Background: a truck's steered drive hangs from the inner race of a slewing ring. This hub joins drive and race, and carries the steering encoder above them. Heights are from the race's lower face.

1. Inner race: bore 55 mm, 15 mm high, with eight M5 threads on a 65 mm circle, open below.
2. Swivel plate of the drive: top at -16, thickness 15 mm, with a 44.3 mm centre hole. Screws come up through it.
3. Encoder ring: bore 40 mm, 18 mm long, standing at +34. It must run true to the race. A radial slot in its underside, 24 mm from the axis, takes a 3 mm dowel that fixes its angle.
4. The race is free to 84 mm diameter below.
5. Load: 3.8 kN upward from the wheels, and 260 N m of tilt when the truck brakes.
6. 300 a year.

Race and encoder must share one axis, so both seats belong on one turned piece. I use C45, blackened, since a thick coat would spoil the fits.

- The 76 mm flange is 16 mm thick and fills the space between swivel plate and race. Eight 5.5 mm holes let the screws clamp plate, hub and race in one stack. In tilt, the worst screw sees 4 x 260/(8 x 0.065) = 2 kN.
- A 44 mm pilot, 5 mm deep, centres the swivel plate.
- The 54.97 mm spigot fits the race with 0.03 mm of play and carries on up to the encoder's seat at +34.
- The neck is 39.97 mm across and 18 mm high, so it centres the encoder over its full length.
- A hole of 2.98 mm, 6 mm deep, grips the dowel. The dowel sets only the angle, because the slot leaves centring to the neck.

A 30 mm bore runs through the hub and leaves a 5 mm wall at the neck.

The part in CadQuery (millimetres):

```python
"""Steering hub. The ring's inner race stands on z = 0."""

import math
import cadquery as cq

FRAME_T = 15
DECK_Z = 269
DECK_T = 20
DECK_TOP = DECK_Z + DECK_T
LEAD = 0.5
DOWEL_GRIP = 0.02

SWIVEL_Z = 226
HUB_FLANGE, HUB_PILOT, HUB_NECK, HUB_BORE = (76, 16), (44, 5), (40, 18), 30
ENCODER_DOWEL, ENCODER_DOWEL_AT, ENCODER_DOWEL_SEAT = (3, 10), (24, 0), 6  # it clocks the encoder's ring to the hub
RING = (55, 120, 15)
RING_PCD = (65, 105)
SWIVEL_TOP = SWIVEL_Z + FRAME_T
RING_Z, ENCODER_Z = SWIVEL_TOP + HUB_FLANGE[1], DECK_TOP + 2
CLEAR = {3: 3.4, 4: 4.5, 5: 5.5, 6: 6.6, 8: 9, 10: 11}
POINT = 0.5 / math.tan(math.radians(59))  # height of a drill's point, in diameters


def turned(*profile, at=(0, 0, 0)):
    """Revolves (radius, z) about the z axis through at."""
    return cq.Workplane("XZ", origin=at).polyline(profile).close().revolve(360, (0, 0, 0), (0, 1, 0))


HUB_SEAT, HUB_PLAY = ENCODER_Z - RING_Z, 0.03

(flange, thick), (pilot, deep), (neck, high), spigot = HUB_FLANGE, HUB_PILOT, HUB_NECK, (RING[0] - HUB_PLAY) / 2
top, neck = HUB_SEAT + high, (neck - HUB_PLAY) / 2
hub = turned(
    (HUB_BORE / 2, 1 - thick - deep),
    (HUB_BORE / 2 + 1, -thick - deep),
    (pilot / 2, -thick - deep),
    (pilot / 2, -thick),
    (flange / 2, -thick),
    (flange / 2, 0),
    (spigot, 0),
    (spigot, HUB_SEAT - LEAD),
    (spigot - LEAD, HUB_SEAT),
    (neck, HUB_SEAT),
    (neck, top - LEAD),
    (neck - LEAD, top),
    (HUB_BORE / 2 + 1, top),
    (HUB_BORE / 2, top - 1),
)

bolts = cq.Workplane("XY").polarArray(RING_PCD[0] / 2, 0, 360, 8).circle(CLEAR[5] / 2).extrude(-thick - 1)
hub = hub.cut(bolts)

dowel = ENCODER_DOWEL[0] - DOWEL_GRIP
dowel_hole = turned(
    (0, 1),
    (dowel / 2, 1),
    (dowel / 2, -ENCODER_DOWEL_SEAT),
    (0, -ENCODER_DOWEL_SEAT - POINT * dowel),
    at=(*ENCODER_DOWEL_AT, HUB_SEAT),
)
hub = hub.cut(dowel_hole)

result = hub
```
